- First reduction gear in a steering servo: takes the motor's pinion and drives the second gear, 3.6 : 1.
- Turns freely on a fixed Ø1.5 mm steel pin. Heights (mm) are from the deck that holds it.
- A Ø3.2 boss round the pin ends at 1.2 and carries the gear. The next gear on the pin starts at 3.85.
- Motor pinion: brass, 7 teeth, module 0.3, 25°, Ø2.85 tips, centres 6.3, up to 1.0. Ratio 5 : 1.
- Second gear's wheel: glass-filled nylon, 36 teeth, module 0.3, 28°, Ø10.85 tips, centres 6.75, at 2.25 to 3.55.
- Room for a wheel of Ø11.1 at most.
- 3,250 rpm at 6 V; tooth forces at stall about 3 N in and 8 N out.
- Make 200,000 a year.

This gear runs fast under light load, so low friction counts for more than strength. Acetal runs well on both brass and nylon, and I estimate root stresses under 30 MPa against the 65 it bears. Wheel and pinion are moulded in one piece.

The ratios give 35 teeth below and 10 above. The wheel is 10.9 mm across and 0.8 mm wide, enough for 3 N. It has to lie low to reach the motor's pinion, yet the pin's boss stands higher than that. So the underside has a recess, 3.6 mm across and 1.05 mm deep, that drops over the boss, and a 5 mm hub bridges it.

The 10-tooth pinion is 1.85 mm long and overlaps the second wheel at both faces. The bore has 0.05 mm of play on the pin, and each thrust face has 0.05 mm too. Three shallow pockets underneath keep the gate scars off the deck.

The model, in CadQuery:

```python
"""First gear. Its underside is at z = 0, 0.2 mm above the deck; FIRST_Z, SECOND_Z and THIRD_Z count from the case's bottom face, 18.1 mm below the deck's top."""

import math
import cadquery as cq

DRAFT = 0.6


class Stage:
    def __init__(self, module, pressure, pinion, wheel, centres, shift, pinion_tip, wheel_tip, backlash):
        self.module, self.pressure = module, pressure
        self.pinion, self.wheel = pinion, wheel
        self.centres, self.shift = centres, shift
        self.pinion_tip, self.wheel_tip = pinion_tip, wheel_tip
        self.backlash = backlash


STAGES = [
    Stage(0.3, 25, 7, 35, 6.3, 0.4, 2.85, 10.9, 0.03),  # 2.7 N, 23 and 24 MPa; module 0.3 is the finest hob
    Stage(0.3, 28, 10, 36, 6.75, 0.45, 3.77, 10.85, 0.045),  # 8 N, 28 and 56 MPa
    Stage(0.3, 28, 9, 36, 6.75, 0.45, 3.46, 11.2, 0.035),  # 28 N, 63 and 81 MPa
    Stage(0.5, 27, 9, 21, 7.6, 0.35, 5.74, 11.3, 0.05),  # 58 N, 63 and 69 MPa
]
BACKLASH = 0.015  # off the teeth of each pinion; its wheel gives the rest of the stage's backlash, most where it is of nylon and swells
PIN_PLAY = 0.05
END_PLAY, WHEEL_GAP = 0.05, 0.3  # at each thrust face, and between wheels that overlap: half of the gap is left when they float together
MIDDLE_PIN_D = 1.5
FIRST_Z, FIRST_FACE, FIRST_HUB_D, FIRST_HUB_H = 18.3, 0.8, 5, 1.75
SECOND_Z, SECOND_FACE = FIRST_Z + FIRST_HUB_H + WHEEL_GAP, 1.3
THIRD_Z = SECOND_Z + SECOND_FACE + WHEEL_GAP
FIRST_H = THIRD_Z - END_PLAY - FIRST_Z
HUB_RECESS_D = 3.6
FIRST_RECESS_H = 1.05
GATE_R = 2.7
GATE_POCKET_D = 1.3
GATE_POCKET_H = 0.12
INNER_R = 0.3
LEAD_IN = 0.3
SOCKET_BOSS_D = 3.2


def lean(height, angle=DRAFT):
    """How far a drafted wall leans over that height."""
    return height * math.tan(math.radians(angle))


def drafted(diameter, height, angle=DRAFT):
    """A round boss or core pin that rises from z = 0 and has that diameter at its tip."""
    return cq.Workplane(obj=cq.Solid.makeCone(diameter / 2 + lean(height, angle), diameter / 2, height))


def socket(diameter, depth, lead_in=LEAD_IN, angle=30):
    """A hole that goes up from z = 0, with a lead-in at its mouth."""
    return cq.Workplane().circle(diameter / 2).extrude(depth).union(drafted(diameter, lead_in, angle))


def rings(piece, z):
    """The piece's full circular edges at that height."""
    return piece.edges().filter(lambda edge: edge.IsClosed() and abs(edge.Center().z - z) < 0.01)


def polar(radius, angle):
    return cq.Vector(radius * math.cos(angle), radius * math.sin(angle), 0)


def involute(angle):
    return math.tan(angle) - angle


def involute_gear(stage, teeth, shift, thinning, tip, mating_tip, turn):
    """A spur gear's outline with fully round roots below the mating tips' reach; one tooth points at the angle turn."""
    pressure, pitch = math.radians(stage.pressure), 2 * math.pi / teeth
    base = stage.module * teeth / 2 * math.cos(pressure)
    foot = stage.centres - mating_tip / 2
    start = max(base, foot)

    def half_tooth(r):
        thickness = math.pi / 2 + 2 * shift * math.tan(pressure) - thinning / stage.module
        return thickness / teeth + involute(pressure) - involute(math.acos(min(base / r, 1)))

    flank = [start + (tip / 2 - start) * (k / 4) ** 1.5 for k in range(5)]
    edges = []
    for middle in (math.radians(turn) + k * pitch for k in range(teeth)):
        for side in (-1, 1):
            edges.append(cq.Edge.makeSpline([polar(r, middle + side * half_tooth(r)) for r in flank]))
            if foot < base:
                edges.append(cq.Edge.makeLine(*(polar(r, middle + side * half_tooth(base)) for r in (foot, base))))
        edges.append(cq.Edge.makeThreePointArc(*(polar(tip / 2, middle + side * half_tooth(tip / 2)) for side in (-1, 0, 1))))
        root_from, root_to = middle + half_tooth(start), middle + pitch - half_tooth(start)
        edges.append(cq.Edge.makeTangentArc(polar(foot, root_from), polar(-1, root_from - math.acos(base / start)), polar(foot, root_to)))
    return cq.Workplane().add(cq.Wire.assembleEdges(edges)).toPending()


def pinion(stage, toward):
    """A stage's pinion, with a gap facing its wheel."""
    return involute_gear(stage, stage.pinion, stage.shift, BACKLASH, stage.pinion_tip, stage.wheel_tip, toward + 180 / stage.pinion)


def wheel(stage, toward):
    """A stage's wheel, with a tooth pointing at its pinion; its shift takes up what the centres leave."""
    pressure, teeth = math.radians(stage.pressure), stage.pinion + stage.wheel
    working = math.acos(stage.module * teeth / 2 * math.cos(pressure) / stage.centres)
    shift = (involute(working) - involute(pressure)) * teeth / 2 / math.tan(pressure) - stage.shift
    return involute_gear(stage, stage.wheel, shift, stage.backlash - BACKLASH, stage.wheel_tip, stage.pinion_tip, toward)


def gate_ring(radius, first, apart):
    """Three gates under a gear; their flows meet halfway between them."""
    return [polar(radius, math.radians(first + k * apart)) for k in (-1, 0, 1)]


GEAR_GATES = gate_ring(GATE_R, 0, 120)


def gate_pockets(gates):
    pocket = cq.Solid.makeCone(GATE_POCKET_D / 2, GATE_POCKET_D / 2 - GATE_POCKET_H, GATE_POCKET_H)
    return cq.Workplane().pushPoints(gates).eachpoint(lambda place: pocket.moved(place))


gear = wheel(STAGES[0], 180).extrude(FIRST_FACE).union(drafted(FIRST_HUB_D, FIRST_HUB_H))
gear = rings(gear, FIRST_FACE).fillet(INNER_R)
gear = gear.union(pinion(STAGES[1], 180).extrude(FIRST_H - FIRST_HUB_H).translate((0, 0, FIRST_HUB_H)))
gear = gear.cut(drafted(HUB_RECESS_D, FIRST_RECESS_H))
gear = rings(gear, FIRST_RECESS_H).fillet((HUB_RECESS_D - SOCKET_BOSS_D) / 2)
gear = gear.cut(socket(MIDDLE_PIN_D + PIN_PLAY, FIRST_H).translate((0, 0, FIRST_RECESS_H)))
gear = gear.cut(gate_pockets(GEAR_GATES))

result = gear
```
